We need the motor pinion for a cleaner's brush roller drive, 20,000 a year. All heights are from the motor's mounting face.

The shaft is 2.3 mm, with a flat 0.69 from its axis, and ends at 9.3. The flat starts at 1.6, just above the motor's boss. The pinion must stay on by its own grip.

It drives a nylon gear of 56 teeth, module 0.6, 20 degrees, profile shift -0.3, whose teeth lie between 6.3 and 9.1. The centres are 21 mm apart. The gearbox lid is at 9.8.

The motor runs at 9,000 rpm. When hair jams the roller, the shaft gives 0.037 N m until the controller cuts it. The box is closed and greased.

Centres of 21 at module 0.6 make 70 teeth in all, so the pinion has 14. Cut to the standard form, so few teeth would be undercut at the root. A profile shift of +0.3 avoids that, and as the big gear has -0.3 the centres stay where they are.

Acetal runs quietly against greased nylon, and moulding gives finished teeth. The program draws each flank as a smooth curve through seven points of the involute. A single arc from root to tip would stand up to 0.02 mm proud of it between the pitch circle and the tip. A jam puts 0.037 / 0.0042 = 9 N on a tooth, roughly 16 MPa at its root.

The weaker place is the flat in the bore. On the 2.8 mm that the gear needs, a jam would press it with about 46 MPa. I run the pinion from 4.3 to 9.2, which is 4.9 long and brings this to 26. It still clears the motor's boss and the lid. The bore is 0.02 under the shaft, for a press fit.

CAD program (FreeCAD, mm):

```python
"""Roller pinion."""

import FreeCAD as App
import Part
from FreeCAD import Vector
from math import acos, cos, degrees, pi, radians, sin, tan

SHIFT = 0.3
BACKLASH = 0.1
ROLLER_MODULE = 0.6
ROLLER_TEETH = (14, 56, 21, 36)
ROLLER_LEVELS = ((2, 6), (6.3, 9.1))


def polar(r, angle):
    return Vector(r * cos(radians(angle)), r * sin(radians(angle)), 0)


def flatted(d, z0, z1):
    """A motor shaft with its flat."""
    shaft = Part.makeCylinder(d / 2, z1 - z0, Vector(0, 0, z0))
    return shaft.common(Part.makeBox(2 * d, 1.3 * d, z1 - z0, Vector(-d, -d, z0)))


def spline(points):
    curve = Part.BSplineCurve()
    curve.interpolate(points)
    return curve.toShape()


def gear(module, teeth, shift=0.0):
    """Involute teeth of 20 degrees, for a pinion whose root lies inside its base circle; each gear takes half of the backlash, and one tooth lies on +x."""
    pressure, pitch = radians(20), module * teeth / 2
    base, tip, root = pitch * cos(pressure), pitch + module * (1 + shift), pitch - module * (1.25 - shift)
    involute = lambda a: tan(a) - a
    half = lambda r: degrees((module * (pi / 2 + 2 * shift * tan(pressure)) - BACKLASH / 2) / (2 * pitch) + involute(pressure) - involute(acos(min(base / r, 1))))
    flank = [base + (tip - base) * (k / 6) ** 2 for k in range(7)]  # closest together at the base circle, where the involute bends most
    edges = []
    for k in range(teeth):
        at = 360 * k / teeth
        rising, falling = [polar(r, at - half(r)) for r in flank], [polar(r, at + half(r)) for r in flank[::-1]]
        edges += [
            Part.makeLine(polar(root, at - half(root)), rising[0]),
            spline(rising),
            Part.makeLine(rising[-1], falling[0]),
            spline(falling),
            Part.makeLine(falling[-1], polar(root, at + half(root))),
            Part.makeLine(polar(root, at + half(root)), polar(root, at + 360 / teeth - half(root))),
        ]
    return Part.Face(Part.Wire(edges))


z0, z1 = ROLLER_LEVELS[1][0] - 2, ROLLER_LEVELS[1][1] + 0.1
profile = gear(ROLLER_MODULE, ROLLER_TEETH[0], SHIFT)
profile.translate(Vector(0, 0, z0))
pinion = profile.extrude(Vector(0, 0, z1 - z0))
pinion = pinion.cut(flatted(2.28, 0, 12))

result = pinion
Part.show(result)
```
